Seven thin signal cores, 0.9 mm each, pass from a cable outlet into a motor's encoder cap. The joint between those two castings must keep out dust and water jets (IP65), and the cores must not rub on the hole's metal edge. The origin is midway between the outlet's two screws; the cable leaves toward −x.
- Cap: a flat face with a 10.2 mm hole at x = 2, through about 4 mm of wall.
- Outlet: 17 mm along x, 24 mm across, with a hollow 14.4 × 8.8 mm.
- Stops round the screws at y = ±9.2: 5.2 mm across, holding the castings 1.8 mm apart. The screws' tapped holes run through the cap's wall; thread locker seals them.
- A cable bush stands on this piece and reaches out to x = −8.8.
- Heat: about 90 °C, with traces of oil.
- Needed: 60,000 a year.

Oil and 90 °C suit NBR, and the collar makes this a moulded piece, since a flat die-cut sheet couldn't line the hole.

It is 2.2 mm thick when free. The stops close the joint to 1.8 mm, an 18% squeeze that doesn't depend on how hard the screws are tightened.

The sheet measures 19.4 × 24.4 mm. It runs to x = −9.7, so the whole underside of the bush rests on rubber. Slots 5.5 mm wide, open to the sides, clear the stops. They leave 2 mm of rubber beside the outlet's hollow, but the cap's hole is wider, so the land squeezed between both castings narrows to 1.6 mm there. The screws stay outside the seal.

A collar 10.2 mm across and 5 mm long drops into the cap's hole. Its 0.8 mm wall covers the outer edge, where the cores bend into the hole, and the 8.6 mm opening leaves them ample room. The cap's wall is about 4 mm thick, and up to 4.7 mm at the hole's sides, since the cap is round inside. A 2 mm collar would leave the inner 2 mm or more of the hole and its inner edge bare, and the cores could rub there as they turn off inside the cap. At 5 mm the collar reaches past that edge all round, by 0.3 mm at the least. The collar also locates the gasket during assembly.

The part in FreeCAD (millimetres):

```python
"""Encoder gasket."""

import FreeCAD as App
import Part
from FreeCAD import Vector

FLANGE_T = 6.5
HOUSING_L = 72.5
SHIELD_Z = FLANGE_T + HOUSING_L
SHIELD_T = 4
CAP_Z = SHIELD_Z + SHIELD_T
PAD_HOLE_Z, PAD_HOLE_D = 17.5, 10.2
SIGNAL = dict(z=98.5, gasket=(19.4, 24.4, 2.2, 1.8),
              screws=[(0, -9.2), (0, 9.2)])
STAND_OFF_D = 5.2                              # round each screw: it stops the gasket's squeeze
LINING_T, LINING_H = 0.8, 5                    # the collar's wall, and its length: past the inner edge of the cap's hole
o = SIGNAL
x = CAP_Z + PAD_HOLE_Z - SIGNAL["z"]

length, width, thickness, _ = o["gasket"]
part = Part.makeBox(length, width, thickness, Vector(-length / 2, -width / 2, 0))
part = part.makeFillet(1.2, [e for e in part.Edges if e.BoundBox.ZLength > thickness / 2])

collar = Part.makeCylinder(PAD_HOLE_D / 2, LINING_H, Vector(x, 0, -LINING_H))
part = part.fuse(collar).removeSplitter()
bore = Part.makeCylinder(PAD_HOLE_D / 2 - LINING_T, 2 * (LINING_H + thickness),
                         Vector(x, 0, -LINING_H - thickness))
part = part.cut(bore)

# slots round the screws, open at the gasket's ends
slot_r = (STAND_OFF_D + 0.3) / 2
for sx, sy in o["screws"]:
    slot = Part.makeCylinder(slot_r, thickness, Vector(sx, sy, 0))
    slot = slot.fuse(Part.makeBox(2 * slot_r, abs(sy), thickness,
                                  Vector(sx - slot_r, min(sy, 2 * sy), 0))).removeSplitter()
    part = part.cut(slot)

result = part.removeSplitter()
Part.show(result)
```
